We need a cover for the far end of a plasma source's case, over parts at 280 V. Measure x from the case's plug end, y from its centre line and z from mid-width.

- Side plates, fitted after the cover: seats at z ±84, each with a 1.5 mm high wall 0.5 mm outside the line (309, -95), (383, -49), (383, 95).
- Bars: faces at x 214.35 (y -95 to -70) and x 272.35 (y 70 to 95), with M3 threads at y ±85, z ±66.
- Gas blocks, fitted first, fill z ±49.5 up to x 249.5 on the -y side and x 307.5 on the +y side. Beyond y ±96 they are wider.
- Outside, a 9.5 mm water tube, also fitted after the cover, runs from (332, -112.5) to (393, -51.5), then along x 393.
- Inside, a 10 mm post stands at (331, -67). A pillar, fitted before the cover, fills x 307.5 to 320.5 and y 63 to 79 from seat to seat.

The cover slides on from the far end. It is touched, so it must be earthed. Yearly need: 400.

One strip of 2 mm 5052-H32 sheet, laser-cut and folded five times, closes the case's far end and part of both long sides without a forming tool. All bends have the same 2 mm inside radius. Powder coats it, except where the lips must make earth contact.

- **Height.** At 167.3 mm it has 0.7 mm of play between the seats 168 mm apart. The plates locate it but do not clamp it.
- **Bevel.** A square corner at (383, -95) would stand in the water tube's path. The 32° facet passes inside the tube and still clears the post by 5 mm.
- **Lips.** Each end turns in 15 mm to lie flat on its bar, with two 3.4 mm holes for M3 screws.
- **Notches.** They are 100 mm wide and run 36 mm from each lip. Being open at the lip, they let the cover slide past the fitted gas blocks. They leave 0.5 mm at each side of a block and 1 mm at its end.

CAD program (CadQuery, mm):

```python
"""Faceted cover."""

from math import radians, tan
import cadquery as cq

BOTH = (-1, 1)
CLEAR = {2: 2.4, 3: 3.4, 4: 4.5, 5: 5.5}
WIDTH = 184
MID = WIDTH / 2
FLOOR = 8
INSIDE = MID - FLOOR
SHEET, BEND_R, COVER_H = 2, 2, 2 * INSIDE - 0.7
FACET_X, END_X, FACET_ANGLE = 309, 383, 32
COVER_Y = 95
LIP_Y, SEAM_Y, SEAM_Z = 80, 85, 66  # lips and their screws
OUTLET_X, LEG_PITCH, PORT_OFFSET = 198.5, 77, 9.5
INLET_X = OUTLET_X + LEG_PITCH
FRONT_BAR, REAR_BAR, BAR_W, BAR_H = OUTLET_X + PORT_OFFSET, INLET_X - PORT_OFFSET, 12.7, 25.4
BARS = {-1: FRONT_BAR, 1: REAR_BAR}
NOTCH = (85, 100)  # length and width of the box, centred on a bar, that cuts the notch round a gas block
FACET_Y = (END_X - FACET_X) * tan(radians(FACET_ANGLE)) - COVER_Y
FACETED_FOLD = [(FRONT_BAR + BAR_W / 2, -LIP_Y), (FRONT_BAR + BAR_W / 2, -COVER_Y), (FACET_X, -COVER_Y), (END_X, FACET_Y),
                (END_X, COVER_Y), (REAR_BAR + BAR_W / 2, COVER_Y), (REAR_BAR + BAR_W / 2, LIP_Y)]

fold = FACETED_FOLD

# The inner face of the sheet, with mitred corners
inner = [
    (fold[0][0] + SHEET, -LIP_Y),
    (fold[1][0] + SHEET, -COVER_Y + SHEET),
    (FACET_X - SHEET * tan(radians(FACET_ANGLE / 2)), -COVER_Y + SHEET),
    (END_X - SHEET, FACET_Y + SHEET * tan(radians((90 - FACET_ANGLE) / 2))),
    (END_X - SHEET, COVER_Y - SHEET),
    (fold[5][0] + SHEET, COVER_Y - SHEET),
    (fold[6][0] + SHEET, LIP_Y),
]

cover = (
    cq.Workplane("XY", origin=(0, 0, -COVER_H / 2))
    .polyline(fold + inner[::-1])
    .close()
    .extrude(COVER_H)
)

# Bends
for points, radius in ((fold, BEND_R + SHEET), (inner, BEND_R)):
    for x, y in points[1:-1]:
        cover = (
            cover.edges("|Z")
            .edges(cq.selectors.NearestToPointSelector((x, y, 0)))
            .fillet(radius)
        )

for s, (x, y) in zip(BOTH, (fold[0], fold[-1])):
    screws = (
        cq.Workplane("YZ", origin=(x, 0, 0))
        .pushPoints([(s * SEAM_Y, t * SEAM_Z) for t in BOTH])
        .circle(CLEAR[3] / 2)
        .extrude(SHEET, both=True)
    )
    notch = cq.Workplane("XY", origin=(BARS[s], s * COVER_Y, 0)).box(NOTCH[0], 2 * BAR_H, NOTCH[1])
    cover = cover.cut(screws).cut(notch)

result = cover
```
